A hanging aluminium bar can ride up and swing back, guided by two rollers that run in openings of a 19.05 mm plate. Each roller sits on an M10 screw that passes through the bar, this part, the roller and a keeper strip, in that order. The roller is 15 mm wide over its inner ring, and the ring's collar is 23 mm in diameter. This part makes up the rest of the width, so that bar and keeper each clear the plate by 0.25 mm. It moves inside an opening 30.5 mm wide. The screw may clamp with up to 25 kN. Dew, dust and crop sap reach it. Eight a year are needed, four for each vehicle.

The length follows from the gap: 19.05 mm of plate and twice 0.25 mm of play, less the roller's 15 mm, leaves 4.55 mm. More than 0.5 mm shorter, and the screw would clamp the plate; longer, and the bar would rattle. One fixed length would not do: the plate is rolled aluminium, which may be some 0.6 mm over its nominal thickness, and its paint adds to that. At 19.65 mm it is already 0.1 mm thicker than the 19.55 mm that a 4.55 mm bush leaves between bar and keeper, and the bar would jam. So I have the painted plate measured first, and the bush cut 14.5 mm shorter than the plate is thick: 5.15 mm for a plate of 19.65 mm. The program draws it for a plate of nominal thickness.

A slice of tube is enough, 19.05 mm outside with a 4 mm wall. The 11.05 mm bore slips over the M10 screw. The outside is smaller than the roller's 23 mm collar, so it never touches the sides of the 30.5 mm opening.

The ring has 189 mm² of face. At 25 kN the pressure is 132 MPa, which both the bush and the aluminium bar can stand. I choose 304 stainless because paint on the end faces would change the length and rust would eat it. The piece is sawn square and deburred.

The part in FreeCAD (millimetres):

```python
"""Bar bush. With the roller it spaces the keeper off the bar, a little wider than the plate between them."""

import FreeCAD as App
import Part
from FreeCAD import Vector

T19 = 19.05
BAR_BUSH = (19.05, 4)
BAR_PLAY = 0.25
BAR_ROLLER = (10, 30, 15)

diameter, wall = BAR_BUSH
length = T19 + 2 * BAR_PLAY - BAR_ROLLER[2]  # for a nominal plate; each bush is cut 14.5 shorter than its painted plate measures

outside = Part.makeCylinder(diameter / 2, length)
bore = Part.makeCylinder(diameter / 2 - wall, length + 2, Vector(0, 0, -1))

result = outside.cut(bore)
Part.show(result)
```
